- Drives a prosthetic finger round a fixed bronze wheel and must hold it when the motor is off.
- Datum: the worm's axis and mid-length. The wheel's axis lies 11 mm away, at right angles. It has 25 teeth, module 0.6, a pitch radius of 7.53 mm and a 20 degree pressure angle.
- The surrounding window is 8.7 mm square. Bronze thrust faces, 5.4 mm across, stand 7.08 mm apart.
- The shaft has a seat of 3.015 mm for 3 mm of its length and is 2.99 mm beyond. It passes on about 0.15 Nm.
- Up to 350 rpm, 150 N of thrust, greased, short strokes.
- Quantity: 1,250 a year, five to a hand.

Holding without power comes first, so the thread has a single start. The pitch radius is 11 - 7.53 = 3.47 mm and the lead 1.89 mm, which gives a lead angle of 5 degrees. The wheel can't drive it back while friction is above about 0.08.

The outside is 8.1 mm, 0.3 mm clear of the window. The root is 5.45 mm, which leaves a 1.2 mm wall round the 3 mm bore and a full face for the thrust bearings. The length of 7 mm leaves 0.08 mm of float.

I turn and thread it from stainless 420 and harden it to 50 HRC, so that the bronze wheel wears first. Bore and end faces are ground after hardening, because press fit and float depend on them. The thread is polished. Only 3 mm of the bore grips the shaft, so the rest slides through freely at assembly.

CAD program (build123d, mm):

```python
"""Worm."""

import math
from build123d import *

PRESSURE_ANGLE = 20
MODULE = 0.6
WHEEL_TEETH = 25
LEAD_ANGLE = 4.9
WHEEL_R = MODULE * WHEEL_TEETH / 2 / math.cos(math.radians(LEAD_ANGLE))
WORM_LEAD = 2 * math.pi * WHEEL_R / WHEEL_TEETH
WORM_D = 8.1
WORM_ROOT_D = 5.45
WORM_ROOT_W = 0.4
WORM_L = 7
SHAFT_D = 3

root, top = WORM_ROOT_D / 2, WORM_D / 2 + 0.2
mouth = WORM_ROOT_W / 2 + (top - root) * math.tan(math.radians(PRESSURE_ANGLE))
groove = Face(Wire.make_polygon([(root, 0, -WORM_ROOT_W / 2), (top, 0, -mouth), (top, 0, mouth), (root, 0, WORM_ROOT_W / 2)]))
turn = Solid.sweep(groove, Wire([Edge.make_helix(WORM_LEAD, WORM_LEAD, root)]), is_frenet=True)
with BuildPart() as worm:
    Cylinder(WORM_D / 2, WORM_L, rotation=(0, 0, 100))
    for k in range(-3, 3):
        add(turn.moved(Pos(0, 0, k * WORM_LEAD)), mode=Mode.SUBTRACT)
    Cylinder(SHAFT_D / 2, WORM_L, mode=Mode.SUBTRACT)

result = worm.part
```
